- Job: buoyancy over one stern quarter of a work-class ROV, at least 200 kg net lift in sea water at 1,000 m.
- Datum: z = 0 on the deck it stands on, x = 0 midway between its two hold-down rods, y from the vehicle's centreline.
- Hold-down: M16 rods at x = ±260, y = 590, ending at z = 813. Nothing may stand proud of the top.
- A bridging float, 754 wide and 240 high, rests on this block and its opposite number. Its underside is at z = 600, and its top should be flush. It is screwed down to M16 threads at x = ±260, y = 310.
- Room: inboard to y = 275, outboard to y = 900, forward to x = −459.
- Crew and slings knock against it.
- 12 a year.

Lift at depth sets both material and bulk. It has to be a syntactic grade of foam, about 400 kg/m³. A block of 915 × 520 × 840 mm keeps some 372 litres after all cuts, so it lifts 372 × 0.625 = 232 kg.

It is sawn, then routed, and sprayed for a skin. The outer edges are rounded to 45 mm, as sharp foam edges chip.

A ledge 100 mm wide and 240 mm deep along the inboard top edge takes the bridging float and brings the tops level. Two blind 32 mm holes in it, 60 mm deep, take glued threaded inserts. At y = 310 they leave only 14 mm of foam toward the tunnel, the block's thinnest wall.

The rods pass through 32 mm holes. Wells of 90 mm diameter and 60 mm depth sink their nuts below the top and leave room for a broad washer. The block is symmetric fore and aft, so one shape serves both sides when turned round.

The model, in CadQuery:

```python
"""Aft block. Its origin is the middle of its underside, 540 mm from the vehicle's centreline; +y points inboard, to the ledge for the bridging float."""

import cadquery as cq

WIDTH = 1600
FOAM_H, FOAM_W, FOAM_R = 840, 520, 45
FOAM_Y = (WIDTH - FOAM_W) / 2
AFT_L = 915
BRIDGE_H = 240
BRIDGE_LEDGE = 100
ROD_HOLE = 32
ROD_DX = 260
WELL_D = 90
WELL_H = 60
INSERT_L = 60
BRIDGE_ROD_Y = 310
SIDES = (-1, 1)


def drilled(d, depth):
    return (
        cq.Workplane("XZ")
        .polyline([(0, 0), (d / 2, 0), (d / 2, -depth), (0, -depth - 0.3 * d)])
        .close()
        .revolve(360, (0, 0), (0, 1))
    )


ledge = cq.Workplane(
    "XY", origin=(0, (FOAM_W - BRIDGE_LEDGE) / 2, FOAM_H - BRIDGE_H)
).box(AFT_L, BRIDGE_LEDGE, BRIDGE_H, centered=(True, True, False))

block = (
    cq.Workplane("XY")
    .box(AFT_L, FOAM_W, FOAM_H, centered=(True, True, False))
    .edges()
    .fillet(FOAM_R)
    .cut(ledge)
    .faces(">Z")
    .workplane(origin=(0, 0, FOAM_H))
    .pushPoints([(s * ROD_DX, -BRIDGE_LEDGE / 2) for s in SIDES])
    .cboreHole(ROD_HOLE, WELL_D, WELL_H)
)

for s in SIDES:
    block = block.cut(
        drilled(ROD_HOLE, INSERT_L).translate(
            (s * ROD_DX, FOAM_Y - BRIDGE_ROD_Y, FOAM_H - BRIDGE_H)
        )
    )

result = block
```
